A desk device has one push button in its top cap. It switches the device on and off, so it must not fire when something flat is laid on top.

Measured down from the cap's outer face, on the button's axis:
- The cap is 1.8 mm thick, with a 10.4 mm hole.
- A tactile switch lies below. Its 2 mm stem ends 4.3 mm down and works at 3.4 N over 0.25 mm; its board is 5.8 mm down.
- Other pieces leave room 15 mm across under the cap.

The button is dropped in from inside before the board is fitted. It must stay captive, not rattle out, and not preload the switch. Indoors, pressed by a finger. Quantity: 100,000 a year.

Nothing flat may press it, so the face lies 0.2 mm below the cap's. The piece is a hollow ABS moulding, 10 mm across, with 0.2 mm of play all round in the 10.4 mm hole.

A flange 12.6 mm across and 1 mm thick keeps it captive, catching 1.1 mm all round. It sits 0.3 mm below the cap's underside. Without that gap, tolerances could wedge the button between cap and switch and hold the switch down.

A central pin, 2 mm at its tip, rests on the switch's stem 4.3 mm down, so the 0.25 mm stroke begins at once. The top skin is 1.5 mm thick and the side wall about the same, which limits sink marks round the edge of the visible face. In the middle, the pin as drawn will leave one: it is solid and 2.2 mm thick at its root, where about 0.9 mm, 60% of the skin, is the usual limit. Before the mould is made, the pin must get a 1 mm hole from its tip to the underside of the skin, 2.6 mm deep, which leaves it a wall of 0.5 to 0.6 mm. The mould parts under the flange and is gated into it, where the mark is hidden.

The part in CadQuery (millimetres):

```python
"""Button. Rests on the switch, below the cap's face and with play under the cap, so that nothing presses it by chance.
Z points out of the cap; z = 0 lies 1.1 mm (RING_H) below the cap's outer face."""

import cadquery as cq

DECK_DEPTH = 6
RING_H = 1.1
CAP_T = 1.8
TOP_BOARD_T = 1
TOP_BOARD_Z = 0.3 - DECK_DEPTH
BUTTON_D = 10
BUTTON_SUNK = 0.2
BUTTON_PLAY = 0.3
SWITCH_H = 1.5


def turned(points):
    """A half section (radius, height) to revolve about z."""
    return cq.Workplane("XZ").polyline(points).close()


r, top, under, tip = BUTTON_D / 2, RING_H - BUTTON_SUNK, RING_H - CAP_T - BUTTON_PLAY, TOP_BOARD_Z + TOP_BOARD_T + SWITCH_H
button = turned([(0, top), (r - 0.3, top), (r, top - 0.3), (r, under), (r + 1.3, under), (r + 1.3, under - 1), (r - 1.4, under - 1),
                 (r - 1.5, top - 1.5), (1.1, top - 1.5), (1, tip), (0, tip)]).revolve(360, (0, 0, 0), (0, 1, 0))

result = button
```
